On the deck of a patrol robot this cover hides the front part of a camera's pan drive and the deck openings round it, which reach 124 mm to each side and 111 mm ahead of the vertical pan axis. Measured from that axis and the deck, a metal bridge offers a flat top 40 mm up with M4 threads 22 mm to each side, 48 mm ahead and behind, and has screw heads standing on it within 39 mm of the axis; a turntable of 103 mm radius turns above, its rim 45 mm up and its underside within the rim 49 mm up; the deck ends 143 mm to each side, another cover starts 128 mm ahead, and a removable lid carries the same surface on from 62 mm behind the axis. People may lean a hand on it, and 100 are made a year.

With 5 mm between bridge and turntable rim, the roof can be 3 mm thick, lie on the bridge and leave 2 mm for the turning rim. That sets the whole height at 43 mm.

At 100 a year I vacuum-form white ABS over a raised tool. The same tool can form the lid, so the surfaces match across the seam, where I trim the edge 0.3 mm short. The walls lean at least 4° for release, and the outer edges have 8 mm radii.

The cover is 276 mm wide and starts 124 mm ahead of the axis, which takes in all the deck openings. Four 4.5 mm holes take its screws, whose button heads, 2.2 mm high, stay 3.8 mm below the turntable's underside. An 88 mm hole clears the screw heads round the drive by 5 mm. The rim ends 0.3 mm above the deck, so the roof and not a trimmed edge settles the cover's height. A hand lands outside the turntable, over 30 mm beyond the bridge, which ends 40 mm to each side and 59 mm ahead; there the roof gives until the rim stands on the deck, which takes the rest of the weight.

CAD program (build123d, mm):

```python
"""Hump, front part. The pan axis is at x = y = 0, ahead is -y, and the top of the deck is at z = 408."""

import math
from build123d import *

BOTH = (1, -1)
CLEAR = {3: 3.4, 4: 4.5, 5: 5.5, 6: 6.6}  # ISO 273, medium
DECK = 408
WALL = 3
SHELL_R = 8
TOP_RIM = DECK + 0.3  # the roof lies on the bridge; the trimmed rim clears the deck until a hand presses it down
HUMP_X, HUMP_FRONT, HUMP_BACK, HUMP_TOP, HUMP_HOLE, HUMP_SEAM, SEAM_W = 138, -124, 285, 451, 88, 62, 0.6


def tan(degrees):
    return math.tan(math.radians(degrees))


def polar(r, degrees):
    return r * math.cos(math.radians(degrees)), r * math.sin(math.radians(degrees))


def seat(point, normal, across=None):
    """A place on a face, with z pointing out of it."""
    return Plane(origin=point, x_dir=across, z_dir=normal).location


def four(x, y, z, normal=(0, 0, 1), centre=(0, 0)):
    return [seat((centre[0] + a * x, centre[1] + b * y, z), normal) for a in BOTH for b in BOTH]


UP = (0, 0, 1)
HUMP_SCREWS = four(22, 48, HUMP_TOP)


def shifted(points, by, closed):
    """Each corner moved so that the sides lie further to the left; with the sense of its turn."""
    flat, out = [Vector(p[0], p[1]) for p in points], []
    for k, p in enumerate(flat):
        a = (p - flat[k - 1] if closed or k else flat[1] - p).normalized()
        b = (flat[(k + 1) % len(flat)] - p).normalized() if closed or k < len(flat) - 1 else a
        q = p + Vector(-a.Y - b.Y, a.X + b.X) * (by / (1 + a.dot(b)))
        out.append((q.X, q.Y, a.cross(b).Z))
    return out


def outline(points, grow=0):
    """A closed sketch through corners (x, y), (x, y, radius) or (x, y, -chamfer); one that runs anticlockwise can be grown all round."""
    if grow:
        points = [(x, y, p[2] + math.copysign(1, turn) * grow if len(p) > 2 else 0) for p, (x, y, turn) in zip(points, shifted(points, -grow, True))]
    flat, corners = [Vector(p[0], p[1]) for p in points], []
    for k, p in enumerate(flat):
        size = points[k][2] if len(points[k]) > 2 else 0
        a, b = (flat[k - 1] - p).normalized(), (flat[(k + 1) % len(flat)] - p).normalized()
        half = math.radians(a.get_angle(b)) / 2
        leg = size / math.tan(half) if size > 0 else -size
        corners.append((p + a * leg, p + (a + b).normalized() * (size / math.sin(half) - size) if size > 0 else None, p + b * leg))
    with BuildSketch() as sketch:
        with BuildLine():
            for (_, _, last), (start, middle, end) in zip(corners[-1:] + corners, corners):
                if (start - last).length > 1e-6:
                    Line(last, start)
                if middle is not None:
                    ThreePointArc(start, middle, end)
                elif (end - start).length > 1e-6:
                    Line(start, end)
        make_face()
    face = sketch.face()
    return face if face.normal_at().Z > 0 else -face


def rectangle(x0, x1, y0, y1, corner=0):
    return outline([(x0, y0, corner), (x1, y0, corner), (x1, y1, corner), (x0, y1, corner)])


def prism(sketch, plane, start, end, mode=Mode.ADD, taper=0):
    """Extrudes a sketch along the plane's normal, from start to end."""
    extrude(plane.offset(start) * sketch, abs(end - start), plane.z_dir * math.copysign(1, end - start), taper=taper, mode=mode)


def drill(places, d, depth, start=0):
    """Plain holes from start to depth under each seat."""
    with Locations(*within_each(places, Pos(0, 0, -(start + depth) / 2))):
        Cylinder(d / 2, depth - start, mode=Mode.SUBTRACT)


def within_each(places, move):
    return [p * move for p in places]


def leaning(point, heading, lean):
    """A facet through a point that faces a compass heading (0 is +x) and leans back from the upright."""
    return Plane(origin=point, z_dir=(*polar(1, heading), tan(lean)))


HUMP_FACETS = [Plane.XY.offset(HUMP_TOP), leaning((0, HUMP_FRONT, DECK), -90, 10), leaning((0, HUMP_BACK, DECK), 90, 8), leaning((0, HUMP_BACK - 3, DECK + 20), 90, 62),
               *(leaning((s * HUMP_X, 0, DECK), 90 - s * 90, 4) for s in BOTH), *(leaning((s * (HUMP_X - 1), 0, DECK + 22), 90 - s * 90, 50) for s in BOTH),
               *(leaning((s * HUMP_X, -30, DECK), -90 + s * 48, 25) for s in BOTH), *(leaning((s * HUMP_X, HUMP_BACK - 40, DECK), 90 - s * 50, 10) for s in BOTH)]


def faceted_body(facets, inset=0, base=TOP_RIM):
    with BuildPart() as body:
        prism(rectangle(-400, 400, -400, 400), Plane.XY, DECK - 20, DECK + 200)
        for facet in facets:
            split(bisect_by=facet.offset(-SHELL_R), keep=Keep.BOTTOM)
        offset(amount=SHELL_R - inset, kind=Kind.ARC)
        split(bisect_by=Plane.XY.offset(base))
    return body.part


def hump_half(side, inset=0, base=TOP_RIM):
    """What lies before the seam (-1) or behind it (1)."""
    with BuildPart() as half:
        add(faceted_body(HUMP_FACETS, inset, base))
        split(bisect_by=Plane(origin=(0, HUMP_SEAM + side * SEAM_W / 2, 0), z_dir=(0, side, 0)))
    return half.part


with BuildPart() as hump:
    add(hump_half(-1))
    add(faceted_body(HUMP_FACETS, WALL, DECK - 1), mode=Mode.SUBTRACT)
    drill([seat((0, 0, HUMP_TOP), UP)], HUMP_HOLE, WALL)
    drill(HUMP_SCREWS, CLEAR[4], WALL)

result = hump.part
```
